A folding charcoal grill has a conical outer shell, and this part is the wall inside it that faces the fire at about 400 °C. Measured from the grill's axis and down from its rim top, it joins the shell's flat rim, a ring from 156.5 to 158 mm radius lying 0.8 mm down. A fire housing slides inside it over 90 mm: a tube of 148.3 mm outer radius with a top flange of 152.5 mm radius. At the end of the stroke this wall must catch that flange's underside 93.7 mm down and carry 180 N. Two carrying-handle tips reach in to 156 mm radius, 32 mm down, and the wall should limit their inward movement. A cooking grate stands on the rim top and carries a pot of 150 N. The shell has a ring of 21 holes of 12 mm, 20 mm down, one every 15° except at the three legs, which stand 120° apart; the wall needs a hole behind each. The grill is used outdoors; 20,000 are needed a year.

The wall has to hang from the rim, guide the housing and stop it. A flanged cup does all three, so I draw it from 0.8 mm 304 stainless and punch out the floor, which leaves a ledge.

The bore is 154 mm in radius, 1.5 mm clear of the housing's flange. The ledge runs in to 149.8 mm, also 1.5 mm clear of the tube. It overlaps the flange by 2.7 mm, and by 1.2 mm when the housing sits fully to one side. Spread round the ring, 180 N is 0.19 N/mm. On a ledge 4.2 mm wide that bends the sheet to less than 10 MPa.

The top flange reaches 158.5 mm radius, so it covers the shell's rim and can be welded along its edge. The cooking grate presses it straight onto that rim, and the weld must not rise above the flange, or the grate will rock. The outer face, at 154.8 mm, stops the handle's tips after 1.2 mm. A ring of 21 holes of 12 mm lies 17 mm under the rim, at the same angles as the shell's holes and 3 mm higher; air crosses the 11 mm gap between them. The outer side is coated black; the fire side stays bare.

The part in CadQuery (millimetres):

```python
"""Inner wall. z points up from the ledge's underside, 94.5 mm below the rim top; RIM_Z and WALL_Z are heights above the floor."""

import cadquery as cq

LEGS = (0, 120, 240)
SHEET = 0.8  # shells
TIGHT_R = 1.6  # inside radius of the drawn pieces
THROUGH = 6  # length of a cutter that stands across a wall
RIM_Z = 276
CONE_HOLE_STEP = 15
WALL_R, WALL_Z = 154, 181.5
WALL_FLANGE_R, WALL_LEDGE_R = 158.5, 149.8
WALL_HOLE_D, WALL_HOLE_H = 12, 77.5
WALL_TOP = RIM_Z - WALL_Z
BEND_R = TIGHT_R + SHEET  # outside radius of the bends
RING_ANGLES = [a for a in range(0, 360, CONE_HOLE_STEP) if a not in LEGS]

# ledge, wall and flange in one section
wall = (
    cq.Workplane("XZ")
    .moveTo(WALL_LEDGE_R, 0)
    .lineTo(WALL_R - TIGHT_R, 0)
    .tangentArcPoint((WALL_R + SHEET, BEND_R), relative=False)
    .lineTo(WALL_R + SHEET, WALL_TOP - BEND_R)
    .tangentArcPoint((WALL_R + BEND_R, WALL_TOP - SHEET), relative=False)
    .lineTo(WALL_FLANGE_R, WALL_TOP - SHEET)
    .lineTo(WALL_FLANGE_R, WALL_TOP)
    .lineTo(WALL_R + BEND_R, WALL_TOP)
    .tangentArcPoint((WALL_R, WALL_TOP - BEND_R), relative=False)
    .lineTo(WALL_R, BEND_R)
    .tangentArcPoint((WALL_R - TIGHT_R, SHEET), relative=False)
    .lineTo(WALL_LEDGE_R, SHEET)
    .close()
    .revolve(360, (0, 0, 0), (0, 1, 0))
)

# ring of holes through the wall
hole = (
    cq.Workplane("YZ", origin=(WALL_R - THROUGH / 2, 0, WALL_HOLE_H))
    .circle(WALL_HOLE_D / 2)
    .extrude(THROUGH)
)
for angle in RING_ANGLES:
    wall = wall.cut(hole.rotate((0, 0, 0), (0, 0, 1), angle))

result = wall
```
